This part closes the sight dome of an air-line lubricator, holds the oil needle and forms the drops. Heights are from the guard's top face.
- Screw into the guard's M20×1 thread, 7.7 mm deep, and cover its 36 mm top.
- Squeeze a 28×1.5 mm O-ring in the guard's 31.5 mm recess, 1.15 mm deep. Oil arrives inside that ring.
- Press a 14.5×2.5 mm O-ring onto the clear dome (13 mm bore, top at −9.8 mm) and the guard's 19 mm bore.
- Let drops fall visibly; the dome's lower end is at −37.8 mm.
- Take a needle with an M8×0.75 thread, a tip that shuts in a 2 mm hole, and a 9.9 mm piston with a 7.3×1.5 mm O-ring. A 0.8 mm snap ring for a 10 mm bore keeps it in.
- 20 bar, 0 to 80 °C, spanner tightening.
- 8,000 a year.

Lid, hexagon and spout make an awkward shape to cut from bar, so at 8,000 a year the cap is die-cast in zinc. The threads, sealing faces and needle bore are then machined, and the outside is painted.

Pressure acts out to the gallery O-ring, 31 mm across: π·15.5²·2 = 1,510 N. The weakest section is the 18.4 mm thread relief, where bore and oil hole leave 217 mm², so this load adds at most 7 MPa of tension.

Below the thread, a 45° cone pushes the dome's O-ring down onto the dome and out onto the guard at once. A 1.5 mm cross hole brings oil to the needle, which meters it into a 2 mm hole. The 5.2 mm spout ends at −22 mm, so drops fall 15.8 mm inside the clear dome.

The needle's O-ring has to pass the snap ring's groove. The 10 mm bore therefore has a 20° lead-in at its mouth and another under the groove, so neither edge cuts the rubber.

The model, in CadQuery:

```python
"""Dome cap."""

from math import cos, radians, tan
import cadquery as cq

STOCK = 0.4  # on cast faces that are machined
LEAD_IN = 20  # degrees, where an O-ring enters its bore (ISO 3601-2)
GUARD_H = 42.3
GLASS_Z = 4.5
GLASS_L = 28
CAP_H, CAP_CONE = 16.5, GLASS_Z + GLASS_L + 0.3 - GUARD_H  # the cone presses the O-ring on both dome and guard
NEEDLE_SEAT = -4
SNAP_Z, SNAP_T, SNAP_R = 14.7, 0.8, 5.3  # a snap ring in the cap stops the needle with its O-ring still in the bore
UP, DOWN, BACK = (0, 0, 1), (0, 0, -1), (0, 1, 0)


def turned(profile):
    """Revolves a profile of (radius, height)."""
    return cq.Workplane("XZ").polyline(profile).close().revolve(360, (0, 0, 0), (0, 1, 0))


def solid(profile):
    """A profile closed along its axis."""
    return [(0, profile[0][1]), *profile, (0, profile[-1][1])]


def machine(body, holes):
    for at, way, cuts in holes:
        place = cq.Plane(origin=at, normal=way).location
        for tool, d, depth in cuts:
            point = d / 2 / tan(radians(59)) if tool == "drill" else 0
            profile = [(0, -2 * STOCK), (d / 2, -2 * STOCK), (d / 2, depth)]
            cutter = turned([*profile, (0, depth + point)])
            body = body.cut(cq.Workplane(obj=cutter.val().moved(place)))
    return body


def ring(r0, r1, z0, z1):
    return turned([(r0, z0), (r1, z0), (r1, z1), (r0, z1)])


def hexagon(flats, z0, z1, draft=0):
    return cq.Workplane("XY", origin=(0, 0, z0)).polygon(6, flats / cos(radians(30))).extrude(z1 - z0, taper=draft)


SPOUT_Z = -22
CAP_LOW = [(1.5, SPOUT_Z), (2.6, SPOUT_Z + 1.5), (2.6, -13), (6.3, -13), (6.3, CAP_CONE), (10, CAP_CONE + 3.7), (10, 0)]  # spout; above it a sealing cone and M20 x 1
CAP_RELIEF = (9.2, -2, 0)
CAP_BORE = [((0, 0, CAP_H), DOWN, [("flat", 7.2, CAP_H - NEEDLE_SEAT), ("flat", 9.8, 9.4), ("ream", 10, 8.8), ("tap", 8, 16.8)])]
SNAP_GROOVE = (SNAP_R, SNAP_Z - 0.1, SNAP_Z + SNAP_T)
CAP_LEAD_INS = [(SNAP_R - depth * tan(radians(LEAD_IN)), z - depth)
                for z in (CAP_H, SNAP_GROOVE[1]) for depth in (0, 1)]  # for the needle's O-ring: at the mouth, and again under the groove
CAP_DRIP = [((0, 0, SPOUT_Z), UP, [("drill", 2, NEEDLE_SEAT - SPOUT_Z + 0.5)])]
CAP_CROSS = [((9.2, 0, -1.1), (-1, 0, 0), [("drill", 1.5, 8)])]  # oil from the gallery to the needle
CAP_DIMPLE = [((0, -8, 10), BACK, [("drill", 4.5, 0.2)])]


def cast_dome_cap():
    cap = hexagon(16.2, 4, CAP_H + STOCK, draft=1).intersect(
        turned(solid([(12, 0), (12, CAP_H - 2.2), (7.5, CAP_H + STOCK)]))
    )
    outline = solid([(2.9, SPOUT_Z - STOCK), (3.1, -13.4), (6.6, -13.4), (6.75, CAP_CONE - 0.1), (10.3, CAP_CONE + 3.5), (10.45, -STOCK),
                     (18, -STOCK), (17.85, 3.4), (8, 5.8)])
    lid = (
        cq.Sketch()
        .polygon([*outline, outline[0]])
        .vertices(cq.selectors.NearestToPointSelector((17.85, 3.4, 0)))
        .fillet(1.5)
        .reset()
    )
    return (
        cap.union(cq.Workplane("XZ").placeSketch(lid).revolve(360, (0, 0, 0), (0, 1, 0)))
        .cut(turned(solid([(4.6, CAP_H + 1), (4.3, CAP_H - 9), (3.35, CAP_H - 9), (3, NEEDLE_SEAT + STOCK),
                           (0.85, NEEDLE_SEAT + STOCK), (0.7, -8)])))
        .cut(turned([(3.1, -13.4), (3.3, -10), (4.8, -10), (5, -13.4)]))
    )


cap = (
    cast_dome_cap()
    .intersect(turned(solid([*CAP_LOW, (20, 0), (20, CAP_H)])))
    .cut(ring(11, *CAP_RELIEF))
    .cut(ring(0, *SNAP_GROOVE))
    .cut(turned(solid(CAP_LEAD_INS)))
)

result = machine(cap, CAP_BORE + CAP_DRIP + CAP_CROSS + CAP_DIMPLE)
```
